The hollow base of a robot arm is open at its front end. This cover closes it and carries the case for the backup cells. Positions are mm across from the centre line / up from the table.

- Base outline: half width 68 up to 30 high, curving out to 75 at 55, upright to 139, then a crown through 59/147 to a flat top at 150, which starts at 42/150. The corners at 75/55 and 75/139 have R10. Solid feet, 16 high, run out to 90 on each side; they need no cover.
- M4 threads in the base's end, 8 deep: ±67/137, ±67/52, ±63/11.
- Battery case: body 54 x 62 centred on 0/59, face 66 x 74. Its barbs catch 2 mm behind the face.
- The base's bottom cover has its underside 4 above the table. Close the end down to there and stay off the table.
- Load: the case with three AA cells, and hands changing them.
- Indoors, dry, some dust. 1,000 a year.

The barbs settle the thickness: the case snaps into 2 mm sheet and nothing else. That is also enough for a cover that carries only three cells. I use DC01 steel, laser cut. The part is flat, so it needs no bending, and 1,000 a year don't call for a press tool.

The outline follows the base, so no edge stands proud. Its lower edge stops 4 mm above the table, level with the underside of the bottom cover, with R2 corners.

The window is 54.4 x 62.4 mm, 0.2 mm clear of the case on each side. The case's face overlaps it by 5.8 mm all round and hides the cut edge. Six 4.5 mm holes give the M4 screws 0.25 mm of play all round to line up with the base. At the lowest pair 2.75 mm of sheet is left beside the hole.

The model, in build123d:

```python
"""Front cover, lying flat: x is across from the centre line, y up from the table, z through the sheet."""

from build123d import *

CLEAR = {3: 3.4, 4: 4.5, 5: 5.5, 6: 6.6}
SHEET = 2
BASE_H = 150
BASE_HALF, BASE_FLAT, BASE_EAVES, BASE_CROWN = 75, 42, 139, (59, 147)
WAIST_HALF, WAIST_Z = 68, (30, 55)
FOOT_HALF = 90
REBATE_H = 6
END_SCREWS = [(s * y, z) for y, z in ((67, 137), (67, 52), (63, 11)) for s in (-1, 1)]
BATTERY_Z = 59
BATTERY_BODY = (54, 62)


def near(builder, points):
    return [builder.vertices().sort_by_distance((*p, 0))[0] for p in points]


def base_outline():
    """The outside of the base without its feet."""
    low, high = WAIST_Z
    with BuildSketch() as outline:
        with BuildLine():
            Polyline((0, 0), (WAIST_HALF, 0), (WAIST_HALF, low))
            TangentArc((WAIST_HALF, low), (BASE_HALF, high), tangent=(0, 1))
            Line((BASE_HALF, high), (BASE_HALF, BASE_EAVES))
            ThreePointArc((BASE_HALF, BASE_EAVES), BASE_CROWN, (BASE_FLAT, BASE_H))
            Line((BASE_FLAT, BASE_H), (0, BASE_H))
            mirror(about=Plane.YZ)
        make_face()
        fillet(near(outline, [(s * BASE_HALF, z) for s in (-1, 1) for z in (BASE_EAVES, high)]), 10)
    return outline.sketch


def end_cover_blank():
    """The cover's outline and screw holes, without the window for the battery case."""
    with BuildSketch() as blank:
        add(base_outline())
        Rectangle(2 * FOOT_HALF, 2 * (REBATE_H - SHEET), mode=Mode.SUBTRACT)
        fillet(blank.vertices().group_by(Axis.Y)[0], 2)
        with Locations(END_SCREWS):
            Circle(CLEAR[4] / 2, mode=Mode.SUBTRACT)
    return blank.sketch


with BuildPart() as cover:
    with BuildSketch():
        add(end_cover_blank())
        with Locations((0, BATTERY_Z)):
            RectangleRounded(BATTERY_BODY[0] + 0.4, BATTERY_BODY[1] + 0.4, 1, mode=Mode.SUBTRACT)
    extrude(amount=SHEET)

result = cover.part
```
